The float of our oil level gauge is an 80 mm ball of rigid nitrile foam, foamed in a closed mould with this insert inside. The insert connects the ball to the arm's rod.

Measure from the ball's centre, 200 mm from the arm's pivot. The rod comes in radially and has an M8 x 1.25 thread, of which 12 mm enters the insert. Its 13 mm locknut seats on the insert's face, 45 mm from the centre. The fitter tightens that nut on site, and the insert must not turn or pull out of the foam.

The sunk ball displaces 2.2 N of oil. The arm should weigh about half of that at the ball's centre, so that it rises and falls with similar force. Without the insert it weighs 0.8 N there.

A dry fall puts 50 N across the ball. The oil reaches 90 °C. Quantity: 3,000 a year.

Here weight is useful, so the insert is brass. It weighs about 42 g, centred 177 mm from the pivot, which adds 0.41 x 177 / 200 = 0.36 N at the ball's centre. The arm then weighs about 1.2 N, close to half of the 2.2 N displaced. Aluminium would add only about 0.1 N.

It is cut from 13 mm hexagon bar, then tapped and grooved on the lathe. The hexagon keys it in the foam against turning. The insert is 42 mm long and stands 5 mm out of the ball, so a thin 13 mm spanner can hold it while the locknut is tightened, and the foam doesn't take that torque.

Two grooves, 3 mm wide and cut to 10 mm diameter, fill with foam and stop it pulling out. They start 28 and 35 mm from the face, beyond the drilled hole. The M8 thread is 14 mm deep, 2 mm more than the rod uses.

The model, in CadQuery:

```python
"""Float insert. The locknut's seat lies on z = 0, and the ball's centre at z = -45."""

import math

import cadquery as cq

PITCH = {3: 0.5, 4: 0.7, 8: 1.25, 20: 1.5}
ROD_D = 8
ROD_TAP = 14
INSERT_AF = 13
INSERT_L = 42
INSERT_NECK = 10
INSERT_GROOVES = (28, 35)
INSERT_GROOVE_W = 3


def tapped(body, d, depth):
    """Blind thread down from the origin, drilled three pitches deeper."""
    return (
        body.faces(">Z")
        .workplane(origin=(0, 0, 0))
        .cboreHole(d - PITCH[d], d, depth, depth + 3 * PITCH[d])
    )


def ring(outside, inside, thickness):
    return cq.Workplane("XY").circle(outside / 2).circle(inside / 2).extrude(thickness)


def insert_blank():
    """The hexagon holds it in the foam against turning, the grooves against pulling; its weight sinks the float to its middle."""
    blank = cq.Workplane("XY").polygon(6, INSERT_AF / math.cos(math.pi / 6)).extrude(-INSERT_L)
    groove = ring(2 * INSERT_AF, INSERT_NECK, INSERT_GROOVE_W)
    for at in INSERT_GROOVES:
        blank = blank.cut(groove.translate((0, 0, -at - INSERT_GROOVE_W)))
    return blank


result = tapped(insert_blank(), ROD_D, ROD_TAP)
```
